At the outer end of a robot's hollow track axle, something must guide the 5.96 mm shaft that turns inside it and also keep a sprocket from sliding off. Measured from the axle's end face, the axle is bored 8.0 mm wide and 7 mm deep. The sprocket's outer face is flush with that end, but it has 0.2 mm of end play inward; its hub is 17 mm across on a 12 mm bore. Four nylon toes of the swinging frame, together 44 mm² within a 19 mm circle, stand 1.6 mm outside the end face. A 100 N side knock may bend them inward, and they should then be caught. Axle and shaft turn at up to 80 rpm against each other, in dust and without regular oiling. Eight a year.

One flanged bush can do all three jobs: guide, retainer and thrust face. I turn it from acetal, which runs dry on steel and on nylon; at 80 rpm the shaft slides at only 1.5 m/min.

The sleeve is 6 mm long and 8.06 mm across, a 0.06 mm press in the axle, with a chamfer to start it. Its bore of 6.2 mm leaves the shaft 0.24 mm of play, enough for the bore to close a little in pressing and for some misalignment.

The flange is 19 mm across, so it covers the sprocket's hub and the full circle of the toes. At 1 mm thick it leaves them 0.6 mm of air in normal running. If the whole 100 N lands on it, the pressure is 100/44 = 2.3 MPa. At first the sprocket gives way by its end play, and only the axle's end, about 11 mm across over its four flats, carries the flange. The toes' middle lies 8.4 mm from the axis, so 100 N at a lever of 2.9 mm bends a root 35 mm long and 1 mm thick: 290/(35 × 1²/6) = 50 MPa. That is below yield, but not by much, and only if all four toes land together. A lopsided knock can bend the flange further and leave it dished, until the sprocket has moved its 0.2 mm and meets its stop. From then on its hub backs the flange out to 17 mm; about half of the toes' area bears on the free rim beyond, 1 mm wide. There 50 N at a lever of 0.5 mm bends a root 19 mm long in all and 1 mm thick: 25/(19 × 1²/6) = 8 MPa, against some 60 MPa at which acetal yields.

The part in OpenSCAD (millimetres):

```openscad
// Outer bush. Its flange keeps the sprocket on the axle, and is the thrust face for the swinging frame's toes.

$fn = 96;

BUSH_D = 8;
BUSH_PRESS = 0.06;
BUSH_LENGTH = 6;
BUSH_FLANGE_D = 19;
BUSH_FLANGE = 1;
BUSH_BORE = 6.2;

r = (BUSH_D + BUSH_PRESS) / 2;
bore_r = BUSH_BORE / 2;

rotate_extrude()
    polygon([
        [bore_r, -BUSH_LENGTH],
        [r - 0.2, -BUSH_LENGTH],
        [r, 0.4 - BUSH_LENGTH],
        [r, 0],
        [BUSH_FLANGE_D / 2, 0],
        [BUSH_FLANGE_D / 2, BUSH_FLANGE],
        [bore_r, BUSH_FLANGE]
    ]);
```
